- Supports the strip of upper shell between two hatch openings of a survey aircraft's pod, and ties the two side frames together there.
- Heights are from the boom's axis. The pod is about 170 mm wide here, with its crown at 86 mm and a 1.2 mm shell.
- The side frames are 3 mm thick, with inner faces 136 mm apart and top edges at 45 mm. Each has an upright slot for a 3 mm tab, from -5 to 15 mm.
- An equipment tray lies between the frames, its top at -21 mm.
- A strip 20 mm high and 1.2 mm thick lies behind each shell joint, centred on the axis.
- Leads run aft above the tray, up to 35 mm high near the middle, and hands must reach them.
- Hatch screws and suction lift the shell strip with about 15 N.
- 100 a year.

A full bulkhead would block the leads, so I make an arch that stands on the tray. The way through is 110 mm wide and reaches 66 mm above the axis, with 24 mm corners to keep stress and chafing down.

Above the side frames the arch spreads to the full width of the pod and is bonded to the shell, 0.15 mm clear for the glue. That leaves 18 mm of depth at the crown. With 15 N in the middle of a 136 mm span the bending is 510 N mm, or about 3 MPa on 3 x 18 mm, far below what birch plywood bears.

The legs are 13 mm wide and fit between the frames. A tab 20 mm high on each side passes through the frame's slot and sets the arch's height and its place along the frame before any glue is applied. The legs' outer edges set the spacing, so the frames are clamped against them while the glue cures. The tabs' ends are notched to clear the joint strips. One flat outline in 3 mm plywood comes straight off the laser.

CAD program (FreeCAD, mm):

```python
"""Arch bulkhead, drawn flat: x to the right, y up from the boom's axis, z aft through the plywood."""

import FreeCAD as App
import Part
from FreeCAD import Vector
import math

SIDES = (1, -1)  # right, left
BOND = 0.15
PLY = 3
SLOT_PLAY = 0.3
POD = [(40, 29, 55, 0, 2, 2, 28), (50, 43, 63, -21, 2.2, 2.2, 26), (85, 61, 78, -52, 2.5, 2.4, 20), (140, 75, 87, -73, 2.8, 2.6, 10),
       (206, 83, 91, -80, 3, 2.7, 0), (300, 89, 92, -86, 3.1, 2.8, 0), (415, 91, 91, -108, 3.2, 3, 0), (560, 88, 88, -128, 3.2, 3.2, 0),
       (700, 85, 86, -133, 3.2, 3.4, 0), (772, 83, 82, -126, 3.2, 3.3, 0), (830, 76, 77, -97, 3.1, 3, 0), (870, 71, 73, -79, 3.1, 2.8, 0),
       (970, 55, 57, -56, 2.8, 2.6, 0), (1050, 35, 37, -36, 2.4, 2.3, 0), (1106, 20, 20, -20, 2, 2, 0)]
SEAM_X = 206
POD_WALL = 1.2
DRAFT = 3
SEAM_STRIP = (20, 1.2)
FRAME_Y = 68
FRAME_TOP = 45
ARCH_X = 703
BULKHEAD_TAB = (-5, 15)
TRAY_Z = -21


def sin(angle):
    return math.sin(math.radians(angle))


def cos(angle):
    return math.cos(math.radians(angle))


def tan(angle):
    return math.tan(math.radians(angle))


def patch(x, y, radius=0):
    """A block as thick as the plywood between two values on each axis."""
    block = Part.makeBox(abs(x[1] - x[0]), abs(y[1] - y[0]), PLY, Vector(min(x), min(y), 0))
    if radius:
        block = block.makeFillet(radius, [e for e in block.Edges if e.BoundBox.ZLength > PLY / 2])
    return block


def through(rows, x):
    """The row at x, on curves that pass through the rows and never overshoot them."""
    k = min(max(sum(r[0] <= x for r in rows) - 1, 0), len(rows) - 2)
    rates = [[(v - u) / (b[0] - a[0]) for u, v in zip(a, b)] for a, b in zip(rows, rows[1:])]
    slopes = [rates[0], *([2 * p * q / (p + q) if p * q > 0 else 0 for p, q in zip(a, b)] for a, b in zip(rates, rates[1:])), rates[-1]]
    h = rows[k + 1][0] - rows[k][0]
    t = (x - rows[k][0]) / h
    return [(1 + 2 * t) * (1 - t) ** 2 * a + t * (1 - t) ** 2 * h * p + t * t * (3 - 2 * t) * b + t * t * (t - 1) * h * q
            for a, b, p, q in zip(rows[k], rows[k + 1], slopes[k], slopes[k + 1])]


def make_spline(points, ways):
    """A smooth cubic through the points, one unit of parameter apart, with the given end derivatives."""
    last = len(points) - 1
    slopes = [ways[0], *((points[i + 1] - points[i - 1]) * 0.5 for i in range(1, last)), ways[1]]
    for _ in range(60):  # settles on equal curvature either side of each point
        for i in range(1, last):
            slopes[i] = ((points[i + 1] - points[i - 1]) * 3 - slopes[i - 1] - slopes[i + 1]) * 0.25
    after = [p + m * (1 / 3) for p, m in zip(points, slopes)]
    before = [p - m * (1 / 3) for p, m in zip(points, slopes)]
    poles = [points[0], after[0], *(after[i] * 2 - before[i + 1] for i in range(1, last)), before[-1], points[-1]]
    curve = Part.BSplineCurve()
    curve.buildFromPolesMultsKnots(poles, [4] + [1] * (last - 1) + [4], [float(k) for k in range(last + 1)], False, 3)
    return curve.toShape()


def pod_arch(x, up, inset=0):
    """The upper (1) or lower (-1) half of the section at x, inset under the skin; drawn flat, right to left."""
    row, ahead, behind = (through(POD, x + step) for step in (0, -1, 1))
    half, top, bottom = (row[i] - way * inset * math.hypot(1, (behind[i] - ahead[i]) / 2) for i, way in ((1, 1), (2, 1), (3, -1)))
    mid = row[6] if x < SEAM_X else 0
    high, power = (top - mid, row[4]) if up > 0 else (bottom - mid, row[5])
    lean = tan(DRAFT) * abs(high)
    turns = [k * 0.9 for k in range(201)]
    rise = [sin(t) ** (2 / power) if 0 < k < 200 else 0 for k, t in enumerate(turns)]
    fine = [Vector((half - lean * r) * math.copysign(abs(cos(t)) ** (2 / power), cos(t)), mid + high * r, 0) for t, r in zip(turns, rise)]
    run = [0]
    for a, b in zip(fine, fine[1:]):
        run.append(run[-1] + (b - a).Length)
    points = [fine[0]]
    for k in range(1, 12):
        s = run[-1] * k / 12
        i = sum(r <= s for r in run) - 1
        points.append(fine[i] + (fine[i + 1] - fine[i]) * ((s - run[i]) / (run[i + 1] - run[i])))
    points.append(fine[-1])
    ways = [Vector(-lean, way * high, 0).normalize() * (run[-1] / 12) for way in SIDES]
    return make_spline(points, ways)


def pod_outline(x, inset=0):
    return Part.Wire([pod_arch(x, up, inset) for up in SIDES])


SEAM_INSET = POD_WALL + BOND + SEAM_STRIP[1]


def pod_former(x, gap=BOND):
    """A bulkhead's blank, notched for the seam strips."""
    thick = Vector(0, 0, PLY)
    width = SEAM_STRIP[0] + 2 * BOND
    notches = patch((-100, 100), (-width / 2, width / 2))
    notches = notches.cut(Part.Face(pod_outline(x, SEAM_INSET + gap / 3)).extrude(thick))
    former = Part.Face(pod_outline(x, POD_WALL + gap)).extrude(thick)
    return former.cut(notches)


bulkhead = pod_former(ARCH_X + PLY)
bulkhead = bulkhead.cut(patch((-100, 100), (-150, TRAY_Z)))
for side in SIDES:  # room for the side frames, but for a tab through each
    for z in ((TRAY_Z, BULKHEAD_TAB[0]), (BULKHEAD_TAB[1], FRAME_TOP + SLOT_PLAY)):
        bulkhead = bulkhead.cut(patch((side * FRAME_Y, side * 100), z))
bulkhead = bulkhead.cut(patch((-55, 55), (-60, 66), 24))

result = bulkhead.removeSplitter()
Part.show(result)
```
